An actuator's piston must slide without turning, and it needs a bearing surface at its rear end. One ring does both jobs.

What it works with:
- Piston end: octagon 19 mm across flats, 8 long, with a shoulder in front and a flange behind.
- Aluminium body, used as extruded: 23 mm bore with four tracks at 90° to each other, in line with flats of the octagon. Each is 4 wide and reaches 12.8 from the axis.
- Twist of 0.8 N m; the piston may turn 1.5° at most either way.
- Sliding at up to 350 mm/s, with grease, over 104 mm.
- It must not rattle on the piston.
- 5 to 40 °C outside the unit.
- Quantity: 3,000 a year.

Acetal slides well on aluminium and moulds accurately, and this outline has no undercut, so a plain two-part mould makes it.

The octagonal hole is 18.92 across flats and is pressed onto the 19 mm octagon, which removes play between ring and piston. At 7.9 long it has 0.1 of end play between shoulder and flange. The outside is 22.6, leaving room for the press fit's growth and the tolerance of an extruded bore.

Four keys stand over flats of the octagon, where the ring is thickest. They are 3.65 wide and reach 12.55 from the axis. With their 0.6 corner radius they bear at about 11.95, so the piston turns 0.84° each way. If one key carries the whole 0.8 N m, it takes 67 N, or 2.3 MPa of shear at its root. A 0.3 chamfer on the front face leads the ring into bore and tracks.

The model, in CadQuery:

```python
"""Rotation stopper."""

import math

import cadquery as cq

PLASTIC_GRIP = 0.08  # what comes off a moulded bore that is pressed on
LEAD_IN = 0.3  # chamfer on the front face's edges
BORE_D = 23  # the body's bore, as extruded
TRACK_W, TRACK_REACH = 4, 12.8  # four tracks against turning
OCTAGON_AF, OCTAGON_L = 19, 8
STOPPER_PLAY, STOPPER_END_PLAY = 0.4, 0.1  # pressed on its octagon, it has 0.33 of play in the extruded bore
KEY_PLAY, KEY_TIP_PLAY = 0.35, 0.25

length = OCTAGON_L - STOPPER_END_PLAY

stopper = cq.Workplane("XY").transformed(rotate=(0, 0, 45)).circle((BORE_D - STOPPER_PLAY) / 2).extrude(length)
for turn in (45, -45):
    keys = (
        cq.Workplane("XY")
        .transformed(rotate=(0, 0, turn))
        .rect(2 * (TRACK_REACH - KEY_TIP_PLAY), TRACK_W - KEY_PLAY)
        .extrude(length)
        .edges("|Z")
        .fillet(0.6)
    )
    stopper = stopper.union(keys)

octagon = (
    cq.Workplane("XY")
    .polygon(8, (OCTAGON_AF - PLASTIC_GRIP) / math.cos(math.pi / 8))
    .extrude(length)
    .rotate((0, 0, 0), (0, 0, 1), 22.5)
)
stopper = stopper.cut(octagon).faces("<Z").edges().chamfer(LEAD_IN)

result = stopper
```
